Spray falls on the drone's motors, whose rotating bells have open cooling vents on top. I'd like a cover that turns with the bell, keeps drops out and still lets air through. It is also the only place where the finished rotor can be balanced: to 7 g mm, both along the blades and across them.

It is clamped between the bell's 46 mm boss and the propeller hub. A 20 mm shaft head on the axis centres it. Four M4 screws pass at 12 mm along the blades and 10.5 mm across. Two blade screws, 35 mm from the axis along the blades, have 13 mm heads that stand 1.5 mm out of the hub's underside. The hub reaches 49 mm from the axis along the blades and 16 mm across.

The bell is 100 mm in diameter, its top 3 mm below the boss's face; its six 16 mm vents lie on a 35 mm radius. Top speed is 3,200 rpm. Pesticide and rain. 1,200 a year.

Drops arrive from above and from the side, so a flat disc isn't enough. This one is 122 mm across with a rim turned down 5 mm below its underside, which brings it 2 mm below the bell's top. Air still passes: the tightest place is the 3 mm between disc and bell, and beyond it the gap between rim and bell is about 9 mm.

A round shallow dish in 1.9 mm 5052 sheet can be spun over a simple mandrel; at 1,200 a year a press tool isn't needed. Anodising protects it.

The 20.3 mm bore centres on the shaft's head. Besides the four screw holes there are two of 14 mm, which clear the heads of the blade screws.

For balance it has six M3 threads: four across the blades at 42 and 50 mm, and two along them at 52.5 mm. Washers under short screws do the trimming; 0.4 g at 52.5 mm corrects 21 g mm. They must be small ones, 6 mm across and 0.5 mm thick, since a common 7 mm washer at 52.5 mm touches the end of the hub. Four of them weigh 0.32 g, and a 6 mm screw is 0.09 g heavier than a 4 mm one, which together makes the 0.4 g. A 4 mm screw without washers stands 2.1 mm below the sheet and clears the bell by 0.9 mm; so does a 6 mm screw with four. At 42 and 50 mm a 6 mm screw needs at least three washers, or it touches the bell.

CAD program (build123d, mm):

```python
"""Guard disc. Upside down, as it is spun. The rotor is balanced with washers under its trim screws, along the blades and across them."""

from build123d import *

SIDES = (-1, 1)
CLEAR = {3: 3.4, 4: 4.5, 5: 5.5, 6: 6.6}  # clearance holes of metric screws
SHAFT_HEAD = (20, 5)
DISC_D, DISC_T, DISC_RIM, DISC_BEND, TRIM_ACROSS = 122, 1.9, 7, 3.8, [(0, s * y) for y in (42, 50) for s in SIDES]
TRIM_SCREWS = TRIM_ACROSS + [(s * 52.5, 0) for s in SIDES]  # two more lie under the blades
BLADE_X = 35
HUB_SCREWS = [(x, y) for x in (-12, 12) for y in (-10.5, 10.5)]
HEAD_SEAT = (14, 4)


def bore(at, along, d, depth):
    """Cuts a flat-ended hole from a point."""
    add(Solid.make_cylinder(d / 2, depth, Plane(at, z_dir=along)), mode=Mode.SUBTRACT)


def outline(points):
    """A face from corners (x, y) or (x, y, radius)."""
    area = sum(a[0] * b[1] - b[0] * a[1] for a, b in zip(points, points[1:] + points[:1]))
    face = Face(Wire.make_polygon([p[:2] for p in (points if area > 0 else points[::-1])]))
    for p in (p for p in points if len(p) > 2):
        face = face.fillet_2d(p[2], [face.vertices().sort_by_distance((*p[:2], 0))[0]])
    return face


DISC_BORE, DISC_HOLES = SHAFT_HEAD[0] + 0.3, [(x, y, CLEAR[4]) for x, y in HUB_SCREWS] + [(side * BLADE_X, 0, HEAD_SEAT[0]) for side in SIDES]

r, rim = DISC_D / 2, DISC_RIM - DISC_T
with BuildPart() as disc:
    with BuildSketch(Plane.XZ):
        add(outline([(DISC_BORE / 2, 0), (DISC_BORE / 2, -DISC_T), (r, -DISC_T, DISC_BEND + DISC_T), (r, rim), (r - DISC_T, rim), (r - DISC_T, 0, DISC_BEND)]))
    revolve(axis=Axis.Z)
    for x, y, d in DISC_HOLES + [(x, y, 3) for x, y in TRIM_SCREWS]:
        bore((x, y, 0), (0, 0, -1), d, DISC_T)

result = disc.part
```
